- The operator winds a tailstock's centre into the work with this wheel: about 21 turns for the full stroke, often by spinning it.
- Datum: the hub's seat, a 24 mm washer on the feed screw. The tailstock's rear face is 10.15 mm ahead of it, and fingers must pass between that face and the grip.
- Feed screw: 11.98 mm seat, ending 12.5 mm behind the datum, with a 4 x 4 x 10 mm key that stands 1.5 mm out of it. An M8 thread follows, ending 25 mm behind the datum, for a 2 mm washer and a lock nut 9 mm high that clamp the hub.
- Room: the machine's base is 65 mm below the axis.
- Loads: 1 Nm for the full 500 N of thrust; 6 Nm if forced.
- Bare hands, wood and stone dust.
- 500 wheels a year.

A round rim on dished spokes would waste most of a bar, so I cast the wheel in A356. At 500 a year a gravity die is enough tooling. The hub is then faced, reamed to 12 mm and broached for the key, and the wheel is polished.

At 78 mm across, 1 Nm takes 1 / 0.039 = 26 N at the rim, an easy pull. The rim is 13 mm thick and round, to spin through the hand.

The spokes' front faces slope back by 6.5 mm from hub to rim. That leaves 18.6 mm for fingers in front of the rim; with flat spokes it would be 12.1 mm.

The hub is 13 mm long, 0.5 mm more than the shaft's seat, so the nut grips it.

Three spokes, about 10.5 mm wide and at least 6 mm thick, are ample. Forced with 6 Nm, each takes 51 N at the rim, 25 mm from the hub: at most 12 MPa.

The die parts round the rim's middle and along the front edges of the three windows between the spokes. The windows widen toward the back and the hub's neck narrows toward the front, by 3° a side, so that the casting comes out.

Sharp inner corners can tear as the metal shrinks in the die, and sharp edges would meet bare fingers. So the windows' corners, where the spokes' sides meet the hub and the web, are rounded by at least 2 mm, the other inner corners by 1 mm, and the edges of spokes and web by 0.5 mm. The web is as thick as the spokes: on a 4 mm web they would stand just 1 mm proud, too little for a 1 mm corner with a rounded edge above it. The hub's front edge is broken by 0.3 mm after facing; at the back its face runs out into the spokes and has no outer edge.

The part in build123d (millimetres):

```python
"""Handwheel. z from the hub's face away from the tailstock; the neck narrows toward the front, and the windows between the spokes widen toward the back."""

from math import cos, radians, sin, tan
from build123d import *

WHEEL_D, RIM_D, RIM_Z, WHEEL_HUB_D, WHEEL_HUB_L, WHEEL_NECK_D, WHEEL_NECK_L, WHEEL_BORE = 78, 13, 15, 28, 13, 25, 5.5, 12
SPOKE_W, SPOKE_T, WEB_D, DRAFT = 10.5, 6, 47, 3  # the spokes are thinnest at the rim
WINDOW_R, INNER_R, EDGE_R, HUB_EDGE = 2.5, 1, 0.5, 0.3  # windows' corners at half height, other inner corners, windows' edges, chamfer after facing
WHEEL_KEY = (4, 4, 10, 2.5, 1.8)  # DIN 6885 on 12: width, height, length, depth in shaft, in hub


def polar(r, angle):
    return r * cos(radians(angle)), r * sin(radians(angle))


SPOKE_END = WHEEL_D / 2 - RIM_D + 1  # just inside the rim
bored = True

lean, neck = tan(radians(DRAFT)), WHEEL_NECK_D / 2
front = neck - WHEEL_NECK_L * lean
with BuildPart() as wheel:
    with BuildSketch(Plane.XZ) as half:  # hub, dished disc and rim
        Polygon((0, 0), (front - HUB_EDGE, 0), (front, HUB_EDGE), (neck, WHEEL_NECK_L), (SPOKE_END, RIM_Z - SPOKE_T / 2), (SPOKE_END, RIM_Z + SPOKE_T / 2), (neck, WHEEL_HUB_L), (0, WHEEL_HUB_L), align=None)
        with Locations(((WHEEL_D - RIM_D) / 2, RIM_Z)):
            Circle(RIM_D / 2)
        fillet([v for v in half.vertices() if neck - 0.1 < v.X < SPOKE_END], INNER_R)
    revolve(axis=Axis.Z)
    far_x, far_y = polar(WHEEL_D, 120)
    for angle in (0, 120, 240):  # the window opposite each spoke
        for z in (0, 2 * WHEEL_HUB_L):
            grow = (z - WHEEL_HUB_L) * lean
            tip = (SPOKE_W / 2 - grow) / sin(radians(60))
            with BuildSketch(Plane((0, 0, z), x_dir=polar(1, angle), z_dir=(0, 0, 1))) as window:
                Polygon((-tip, 0), (far_x - tip, far_y), (far_x - tip, -far_y), align=None)
                Circle(WEB_D / 2 + grow, mode=Mode.INTERSECT)
                Circle(WHEEL_HUB_D / 2 - grow, mode=Mode.SUBTRACT)
                fillet(window.vertices(), WINDOW_R + grow)
        loft(ruled=True, mode=Mode.SUBTRACT)
    # The windows' edges are the only inner outlines on the disc's two conical faces
    fillet([edge for face in wheel.faces().filter_by(GeomType.CONE) for outline in face.inner_wires() for edge in outline.edges()], EDGE_R)
    if bored:
        Hole(WHEEL_BORE / 2)
        Box(WHEEL_BORE / 2 + WHEEL_KEY[4], WHEEL_KEY[0], 2 * WHEEL_HUB_L, align=(Align.MIN, Align.CENTER, Align.CENTER), mode=Mode.SUBTRACT)

result = wheel.part
```
